Inside the aluminium wrist arm of a robot, this shaft carries a motor's torque from a spur gear to a hypoid pinion that runs in its own bearings. Counted forward from the arm's rear face, a ball bearing of 10 mm bore and 5 mm width lies just behind zero, the gear has a 12 mm bore and reaches from 2 to 24 mm with a hub over its last 10, and the pinion ends in a 10 mm tail from 174 to 192 mm with a 4 mm slot, open to the rear, from 174 to 186. Peak torque is 10 N m and speed about 4,100 rpm; the arm warms up and grows in length, which must not push on the pinion. The way through the arm is 37 mm wide, and 300 shafts are needed a year.

Torque has to pass, but thrust must not. The shaft therefore drives the pinion by a 4 mm cross pin in the tail's slot. The tail sits in a reamed 10 mm socket, with 1 mm free in front of the shaft and 2 mm behind the tail, so the arm can grow without moving the gear mesh.

The shaft is 196 mm long. Most of it is 16 mm bright bar of 42CrMo4, left as drawn, so only the rear end is turned down: 12 mm for the gear, with a shoulder at 24 mm, and 10 mm for the bearing. The finish is black oxide.

The gear is pinned too, through the middle of its hub at 19 mm. Both cross holes are reamed in a jig. At 10 N m, the pin in the 10 mm tail carries 1,000 N on each shear plane, or 80 N/mm². The weakest section, the 12 mm gear seat, sees about 30 N/mm² in torsion, before the notch of its cross hole.

The part in build123d (millimetres):

```python
"""Wrist shaft."""

import math
from functools import cache
from typing import NamedTuple
from build123d import *

FOREARM = 835
LEAD_IN = 0.5
PITCH = {3: 0.5, 4: 0.7, 5: 0.8, 6: 1, 8: 1.25, 10: 1.5, 12: 1.75, 16: 2}
SNUG = 0.02
WAVE_FLANGE = 14
WAVE_ABOVE = 30


class Gear(NamedTuple):
    """Spur gear with its teeth from z = 0 up, and its hub below them."""
    module: float
    teeth: int
    width: float
    hub: float
    hub_l: float
    bore: float
    key: float = 0
    screw: int = 0  # a set screw through the hub, square to the key


SHAFT_GEAR = Gear(0.8, 44, 12, 20, 10, 12)
HEAD_FRONT = 190
J4_OUT = HEAD_FRONT - WAVE_FLANGE + WAVE_ABOVE
FORE_L = 337
MOTOR_PLATE = 14
WRIST_BACK = J4_OUT + FORE_L + MOTOR_PLATE - FOREARM
SHAFT_BEARING = (10, 19, 5)
PINION_BEARING = (12, 32, 10)
SHAFT_STOP = -60
PINION_THREAD_L = 6
PINION_TAIL = (10, 18)
TAIL_SLOT = 12
SHAFT_D = 16
CROSS_PIN = 4
X, Y, Z, ORIGIN = Vector(1, 0, 0), Vector(0, 1, 0), Vector(0, 0, 1), Vector(0, 0, 0)
ADD = Mode.ADD
SUBTRACT = Mode.SUBTRACT


def facing(at, way, across=None):
    """The plane through a point whose normal is `way`."""
    return Plane(Vector(at), x_dir=across or (Y if abs(Vector(way).X) > 0.9 else X), z_dir=way)


def seat(at, way, across=None):
    """The place of a piece whose z points along `way`."""
    return facing(at, way, across).location


def moved(points, by):
    return [Vector(p) + by for p in points]


def outline(points, plane=Plane.XY):
    """A face through corners (u, v) or (u, v, radius)."""
    face = Face(Wire.make_polygon([(p[0], p[1], 0) for p in points]))
    for u, v, radius in (p for p in points if len(p) == 3 and p[2]):
        face = face.fillet_2d(radius, [min(face.vertices(), key=lambda c: math.hypot(c.X - u, c.Y - v))])
    return plane * (face if face.normal_at().Z > 0 else -face)


def oblong(u0, u1, v0, v1, radius=0):
    return [(u0, v0, radius), (u1, v0, radius), (u1, v1, radius), (u0, v1, radius)]


def turn(profile, plane=Plane.XY, mode=ADD):
    """Revolves corners (radius, height) about the plane's normal."""
    revolve(outline(profile, Plane(plane.origin, x_dir=plane.x_dir, z_dir=-plane.y_dir)), Axis(plane.origin, plane.z_dir), mode=mode)


def stepped(outside, inside=(), lead=LEAD_IN):
    """The profile of a turned piece from its steps (diameter, from, to), with a lead-in on every outer corner."""
    wall = [(d / 2, z) for d, *ends in outside for z in ends]
    bore = [(d / 2, z) for d, *ends in inside for z in ends] or [(0, wall[0][1]), (0, wall[-1][1])]
    points = [Vector(p) for p in dict.fromkeys(wall + bore[::-1])]
    profile = []
    for a, b, c in zip(points[-1:] + points, points, points[1:] + points[:1]):
        outer = lead and b.X > 0 and (b - a).cross(c - b).Z > 0 and min((b - a).length, (c - b).length) > 2 * lead
        profile += [b + (a - b).normalized() * lead, b + (c - b).normalized() * lead] if outer else [b]
    return [(p.X, p.Y) for p in profile]


class Cut(NamedTuple):
    """Round features that a tool makes from the side `way`: from `over` above each point to `depth` below it."""
    name: str
    kind: str  # plane (a square), face, pocket, seat, drill, flat (drilled with a flat floor), bore (finished with the boring head), ream or tap
    d: float
    depth: float
    way: Vector
    points: list
    over: float = 0
    core: float = 0  # diameter that is already open
    through: bool = False
    boss: float = 0  # diameter that is left standing
    fine: float = 0  # the pitch of a fine thread
    countersink: float = 0  # its diameter, at 90 degrees
    point: float = 0  # length of the drill's cone

    @property
    def pitch(self):
        return self.fine or PITCH[self.d]


def drilled(name, d, depth, way, points, through=True, kind="drill"):
    return Cut(name, kind, d, depth, way, moved(points, ORIGIN), through=through)


def machine(cuts):
    """Takes the cuts out of the part being built; seats get a lead-in, and blind threads a deeper core hole."""
    for cut in cuts:
        r = cut.d / 2
        bevelled = cut.countersink / 2 - r if cut.countersink else LEAD_IN * (cut.kind == "seat")
        mouth = [(r, -bevelled), (r + bevelled, 0)] if bevelled else [(r, cut.over)]
        floor = [(cut.boss / 2, -cut.depth - cut.point), (r, -cut.depth)]
        if cut.kind == "tap" and not cut.through:
            core, end = r - cut.pitch / 2, -cut.depth - 2 * cut.pitch
            floor = [(0, end), (core, end), (core, -cut.depth), (r, -cut.depth)]
        if cut.kind == "plane":
            tool = Solid.extrude(outline(oblong(-r, r, -r, r)), Z * cut.over)
        else:
            tool = Solid.revolve(outline([*floor, *mouth, (cut.boss / 2, cut.over)], Plane.XZ), 360, Axis.Z)
        add([seat(p, cut.way) * tool for p in cut.points], mode=SUBTRACT)


PAIR_BACK = SHAFT_STOP - 2 * PINION_BEARING[2]
TAIL_ROOT = PAIR_BACK - PINION_THREAD_L
TAIL_END = TAIL_ROOT - PINION_TAIL[1]
GEAR_STOP, SHAFT_END = 2 + SHAFT_GEAR.width + SHAFT_GEAR.hub_l, TAIL_ROOT - 1 - WRIST_BACK
SHAFT_PINS = (GEAR_STOP - SHAFT_GEAR.hub_l / 2, TAIL_END + TAIL_SLOT / 2 + 1 - WRIST_BACK)
SHAFT = stepped([(SHAFT_BEARING[0], -SHAFT_BEARING[2], 0), (SHAFT_GEAR.bore - SNUG, 0, GEAR_STOP), (SHAFT_D, GEAR_STOP, SHAFT_END)], lead=0.3)
SHAFT_SOCKET_CUT = drilled("socket of the pinion", PINION_TAIL[0], PINION_TAIL[1] + 1, Z, [Z * SHAFT_END], False, "ream")
SHAFT_CUTS = [drilled("cross pins", CROSS_PIN, SHAFT_D, X, [(SHAFT_D / 2, 0, z) for z in SHAFT_PINS], kind="ream")]


@cache
def make_wrist_shaft():
    with BuildPart() as shaft:
        turn(SHAFT)
        machine([SHAFT_SOCKET_CUT, *SHAFT_CUTS])
    return shaft.part


result = make_wrist_shaft()
```
